The belt guard of a vacuum pump stands on two low brackets, and someone may push its top with 200 N. Tie the top to the oil tank.

Datum is an M6 tapped hole in a 25 mm wide lug on the tank. The lug's top face lies 4 mm below the underside of the guard's sloping top sheet and parallel to it. The sheet starts 106 mm from the hole and ends at the guard's face, 215.5 mm away. On the way, the tie passes a notch in the guard's back plate, 29 mm wide and 6 mm deep below the sheet.

Worked down from the push, the tie sees up to 220 N along its length, in either direction. Tank and guard are both welded, so expect a millimetre or so of error at the hole. It comes off with the guard. 600 a year.

A straight strip is enough, because lug and guard sheet are parallel. I use 25 x 4 mm mild steel flat bar: 4 mm fills the step between lug and sheet, and 25 mm matches the lug and leaves 2 mm at each side of the notch.

The bar is sawn to 228 mm. It runs from the guard's face, under the top sheet, to 12.5 mm past the bolt. The long overlap gives room for welds to the sheet, so that the push does not bend one edge.

The 9 mm hole gives the M6 bolt 1.5 mm of play all round. A 7.5 mm hole would give 0.75 mm. That is about 0.25 mm short of the millimetre or so that the welded parts may be out, so the bolt might miss its thread. An 18 mm washer goes under the bolt's head to cover the hole: with the bolt 1.5 mm off centre, it still laps the hole's edge by almost 3 mm.

Strength is ample. At the hole, 220 N acts on (25 - 9) x 4 = 64 mm², about 3.4 MPa. Over the free 106 mm, the strip would buckle only above 20 kN.

The part in OpenSCAD (millimetres):

```openscad
// Guard stay.

$fn = 96;

GUARD_X = -332;
GUARD_T = 1.5;
STRAP_W = 25;
STRAP_T = 4;
STAY_X = -115;
BACK_HOLE = 9;  // wide for the M6 bolt, for the errors of welded tank and guard; takes an 18 mm washer

eps = 0.01;
stay_length = STAY_X + STRAP_W / 2 - GUARD_X - GUARD_T;

module stay() {
    difference() {
        translate([STRAP_W / 2 - stay_length, -STRAP_W / 2, 0])
            cube([stay_length, STRAP_W, STRAP_T]);
        translate([0, 0, -eps])
            cylinder(d = BACK_HOLE, h = STRAP_T + 2 * eps);
    }
}

stay();
```
